Please draw the seal between a motor cable and the plastic cover it leaves through. It keeps dust out and stops the jacket chafing on the cover's edge; pull on the cable is held elsewhere.

The cable is 4.9 in diameter, its centre 3.5 above the motor's flat side. The cover is lowered onto that side. Its front wall is 1.3 thick, leans back by 1° and has an arched slot, 7 wide, open at the bottom and centred on the cable. From the wall's front face, a rib inside begins 2.8 further back. The cover is 9 high. The seal is threaded onto the cable before soldering, and should stay in place by itself once the cover is down. Some oil mist is likely. 2,000 a year.

The slot is open at the bottom, so the seal needs a flat underside that the cover presses onto the motor, and an arch above it. It is moulded in NBR, which stands oil, and parted at the flat side, with a pin for the cable's bore.

The neck is 7.5 wide in a 7 mm slot. That half millimetre squeezes it onto the jacket, so the 4.9 mm bore can match the cable and still slide on easily before assembly. The neck is 1.46 long: the wall's 1.3 plus its lean of 0.16 over the cover's height.

A flange in front and a lip behind keep it in the wall. The flange is 10.8 wide and 1.6 thick, covers the slot's edge by 1.9 each side, and ends 8.9 above the motor, just under the cover's top. Its front edge is rounded. The lip is 8.2 wide and 1.2 thick; it ends 2.66 behind the wall's front face, just clear of the rib.

The part in build123d (millimetres):

```python
"""Grommet. Its neck sits in the cover's slot, which squeezes it on the cable's jacket."""

from math import radians, tan
from build123d import *

COVER_H = 9
COVER_DRAFT = 1
COVER_WALL = 1.3
MOTOR_CABLE, CABLE_H, GROMMET_R, GROMMET_T = 4.9, 3.5, 5.4, 1.6
NECK_W, NECK_SQUEEZE, LIP_W, LIP_T = 7, 0.5, 8.2, 1.2
NECK_L = COVER_WALL + COVER_H * tan(radians(COVER_DRAFT))


def facing(normal, points):
    """Places at the points, each with its z along the normal."""
    return [Plane(origin=p, z_dir=normal).location for p in points]


def arch(width, x, length):
    """A U about the motor cable, standing on the motor's side."""
    with BuildPart() as body:
        with BuildSketch(Plane.YZ.offset(x)):
            with BuildLine():
                foot = width / 2 + CABLE_H * tan(radians(COVER_DRAFT))
                Polyline((width / 2, CABLE_H), (foot, 0), (-foot, 0), (-width / 2, CABLE_H))
                ThreePointArc((-width / 2, CABLE_H), (0, CABLE_H + width / 2), (width / 2, CABLE_H))
            make_face()
        extrude(amount=length)
    return body.part


with BuildPart() as grommet:
    add(arch(2 * GROMMET_R, -GROMMET_T, GROMMET_T))
    fillet([e for e in grommet.faces().sort_by(Axis.X)[0].edges() if e.center().Z > 0.1], 0.5)
    add(arch(NECK_W + NECK_SQUEEZE, 0, NECK_L))
    add(arch(LIP_W, NECK_L, LIP_T))
    with Locations(*facing((1, 0, 0), [(0, 0, CABLE_H)])):
        Hole(MOTOR_CABLE / 2)

result = grommet.part
```
